A mulching rotor needs a lining over its top and rear. Chips, stones and broken wood hit it at up to 42 m/s, all day.

Datum is the rotor's axis, x forward, z up. The rotor is 310 mm over its teeth and 1,230 mm long. The head's side plates stand 1,270 mm apart, inside to inside. In front, the hood's hinge tube begins at x 100, z 193. The structure above and behind the lining sits on it at 198 mm from the axis, on top and at the rear, and is welded to it.

A counter comb is bolted to the rear wall's inside with five M12 bolts, 250 mm apart, 37 mm below the axis. The comb is 15 mm thick and reaches from z -12 down to z -87. Material must flow round without jamming. 60 a year.

The lining is worn from inside, so it is 6 mm wear steel of 450 HB. Mild steel would be cheaper but would wear through sooner.

Three flats wrap the rotor: a top, a slope at 45 degrees and a rear wall. Their inner faces all lie about 192 mm from the axis, so the gap to the teeth is 37 mm at the closest place of each flat and opens to about 52 mm at the bends. Two bends do this. Hard steel cracks in tight bends, so the inside radius is 18 mm, three times the thickness.

The sheet is 1,270 mm wide and fits between the side plates, where it is welded. Its front edge ends at x 97, 3 mm short of the hinge tube. The rear wall runs down to z -97, far enough to carry the comb. Five 13.5 mm holes take the comb's bolts.

The model, in CadQuery:

```python
"""Rotor shell. x forward, z up; the rotor's axis lies at x 528, z -193."""

import math
import cadquery as cq

CLEAR = {4: 4.5, 5: 5.5, 6: 6.6, 8: 9, 10: 11, 12: 13.5, 14: 15.5, 16: 17.5}  # ISO 273, medium
HEAD_HALF = 635
SHELL_T, SHELL_R, SHELL = 6, 18, [(625, 5), (445, 5), (330, -110), (330, -290)]
COMB_Z = -205
COMB_BOLT_YS = range(-500, 501, 250)

# The inner face of the folded sheet; both bends turn 45 degrees.
miter = SHELL_T * math.tan(math.radians(45 / 2))
(x0, z0), (x1, z1), (x2, z2), (x3, z3) = SHELL
inner = [
    (x0, z0 - SHELL_T),
    (x1 + miter, z1 - SHELL_T),
    (x2 + SHELL_T, z2 - miter),
    (x3 + SHELL_T, z3),
]

part = cq.Workplane("XZ").polyline([*SHELL, *reversed(inner)]).close().extrude(HEAD_HALF, both=True)

# Bends: SHELL_R inside, SHELL_R + SHELL_T outside
for corners, radius in ((SHELL[1:-1], SHELL_R + SHELL_T), (inner[1:-1], SHELL_R)):
    for x, z in corners:
        part = part.edges(cq.selectors.NearestToPointSelector((x, 0, z))).fillet(radius)

# Comb bolt holes
bolts = (
    cq.Workplane("YZ", origin=(SHELL[-1][0], 0, COMB_Z - 25))
    .pushPoints([(y, 0) for y in COMB_BOLT_YS])
    .circle(CLEAR[12] / 2)
    .extrude(SHELL_T)
)

result = part.cut(bolts)
```
